When a wheel's fixed axle is bolted to a chassis plate, this washer sits between the axle's shoulder and the plate. It spreads the clamping force and engages a slot in the plate. Distances are from the axle's axis.

- Shoulder: 19.2 mm across its flat face, with an R0.5 fillet at the root.
- Shank: 16 mm diameter, two flats 12 mm apart.
- Plate: at least 6 mm thick, with a double-D hole that takes the motor torque. Its slot is 8.5 mm wide, from 8 to 12 mm out, centred beside one flat.
- It sits outside the wheel's seal, and floors are wet-cleaned.
- The shop can't bend sheet close beside a hole.
- 10,000 pieces a year.

The shoulder offers only about 85 mm² to clamp on. A washer 23 mm across and 3 mm thick spreads that to about 200 mm² on the plate.

The slot puts the tab's inner face 8.5 mm from the axis, while the hole's flat is at 6.15. The 2.35 mm between them is less than the thickness, too close for a bend. Pressed and sintered steel forms the tab directly, square at its heel, and 10,000 a year pays for the die. The washer is hardened, then sealed before zinc plating because sintered steel is porous.

The tab is 8 mm wide and 2.5 mm high, so it enters the slot without reaching through the thinnest plate. The hole is 16.3 mm with flats 12.3 apart, 0.3 over the shank. A relief 0.5 mm deep round its lower edge clears the shoulder's fillet, so the washer sits flat.

The part in CadQuery (millimetres):

```python
"""Tab washer."""

import cadquery as cq

SHOULDER_R = 0.5
THREAD_D = 16
FLATS = 12
WASHER_D = 23
WASHER_T = 3
WASHER_PLAY = 0.3
WASHER_SINK = 35  # degrees
TAB_W = 8
TAB_H = 2.5
TAB_REACH = 8.5  # from the axis to the tab's inner face
TAB_CORNER_R = 0.8


def washer_hole(margin=0):
    """Slides over the axle's thread and flats."""
    return (
        cq.Sketch()
        .circle((THREAD_D + WASHER_PLAY) / 2 + margin)
        .rect(FLATS + WASHER_PLAY + 2 * margin, WASHER_D, mode="i")
        .vertices()
        .fillet(0.3 + margin)
        .reset()
    )


def washer_tab():
    return (
        cq.Sketch()
        .circle(WASHER_D / 2)
        .push([(-TAB_REACH - WASHER_D / 2, 0)])
        .rect(WASHER_D, TAB_W, mode="i")
        .reset()
        .vertices(">X")
        .fillet(TAB_CORNER_R)
        .reset()
    )


hole = cq.Workplane("XY").placeSketch(washer_hole()).extrude(WASHER_T)
sink = cq.Workplane("XY").placeSketch(washer_hole(SHOULDER_R)).extrude(SHOULDER_R, taper=WASHER_SINK)
tab = cq.Workplane("XY").placeSketch(washer_tab()).extrude(WASHER_T + TAB_H)

washer = (
    cq.Workplane("XY")
    .circle(WASHER_D / 2)
    .extrude(WASHER_T)
    .cut(hole)
    .cut(sink)  # clears the shoulder's fillet
    .union(tab)  # square at its heel
)

result = washer
```
